Design the floor that carries the electronics and outer shells of a six-legged robot, about 15 N with its payload, indoors. Positions are from the body's axis. It rests on six 8 mm spacers with M3 bolts, 95 mm out at 0, 60, 120 degrees and so on. On the same bearings, six M3 screws at 112 mm come up from below into a twelve-sided shell whose corners reach 123.4 mm. Also on those bearings, at 75 mm, servo leads with plugs 12.4 x 7 mm must pass; at 60 degrees a connector of 16 x 8.2 mm rises 3 mm above the floor's underside instead. The boards stand on M2.5 posts in a 58 x 49 mm pattern round the axis. Below lie 24 servo screws with 4.5 mm heads, 68.5 and 90.5 mm out and 17.3 mm either side of the lines at 30, 90, 150 degrees and so on; they must stay within reach of a driver. Yearly need: 5.

Everything here is a flat pattern of holes, so I rout it from ABS sheet. A laser would melt the edges, and ABS gives off hydrogen cyanide when it burns. It also insulates the boards from the metal below.

The sheet is 4 mm thick, which is the length of the M2.5 heat-set inserts that hold the board posts, so they sit flush in 3.5 mm holes. The load is small for it: the shell stands only about 25 mm outside the ring of bolts.

The disc is 249 mm across and stands 1.1 mm proud of the shell's corners, so the whole wall has a seat. Five 19 mm holes pass the servo plugs, which measure 14.2 mm across their diagonal. The same hole also clears the connector at 60 degrees, with a diagonal of 18 mm, so one size serves all six places. Over each servo screw is a 6 mm hole. A driver goes through it, and so does the 4.5 mm head, so a servo can be changed with the deck in place.

The part in FreeCAD (millimetres):

```python
"""Deck."""

import FreeCAD as App
import Part
from FreeCAD import Vector

LEG_BEARINGS = [-90 + 60 * k for k in range(6)]  # degrees; the legs' servos lie on these lines
WEDGE_BEARINGS = [b + 30 for b in LEG_BEARINGS]  # between the legs
HIP_R = 108.5
CLEAR = {2.5: 2.7, 3: 3.4, 5: 5.5}  # clearance holes
INSERT_D = {2.5: 3.5, 3: 4, 5: 6.4}  # the holes that the heat-set inserts are sold for
FLANGE_ROW = 17.3
FLANGE_PITCH = 22
TAIL_ROW = 45.3
SIDE_HOLES = [4 - FLANGE_PITCH * k for k in range(3)]
FLANGE_HOLES = [(x, s * FLANGE_ROW) for x in SIDE_HOLES for s in (1, -1)] + [(-TAIL_ROW, s * FLANGE_PITCH / 2) for s in (1, -1)]
UPPER_HOLES = FLANGE_HOLES[2:6]
DECK_SCREW_R = 95
LEAD_HOLE_R = 75
GROMMET_BORE = 19
DRIVER_HOLE = 6  # in the deck, over each hip servo's screws
DECK_D = 249
DECK_T = 4
TIER_SCREW_R = 112
STACK = [(sx * 29, sy * 24.5) for sx in (1, -1) for sy in (1, -1)]  # the computer's 58 x 49 hole pattern


def hole(d, x, y, bearing=0):
    """A hole's cylinder at (x, y), turned about the deck's axis to a bearing."""
    pos = App.Rotation(Vector(0, 0, 1), bearing).multVec(Vector(x, y, 0))
    return Part.makeCylinder(d / 2, DECK_T + 2, pos - Vector(0, 0, 1))


holes = [hole(INSERT_D[2.5], x, y) for x, y in STACK]
for r, d in ((LEAD_HOLE_R, GROMMET_BORE), (DECK_SCREW_R, CLEAR[3]), (TIER_SCREW_R, CLEAR[3])):
    holes += [hole(d, r, 0, b) for b in WEDGE_BEARINGS]
holes += [hole(DRIVER_HOLE, HIP_R + x, y, b) for b in LEG_BEARINGS for x, y in UPPER_HOLES]

deck = Part.makeCylinder(DECK_D / 2, DECK_T).cut(holes)

result = deck
Part.show(result)
```
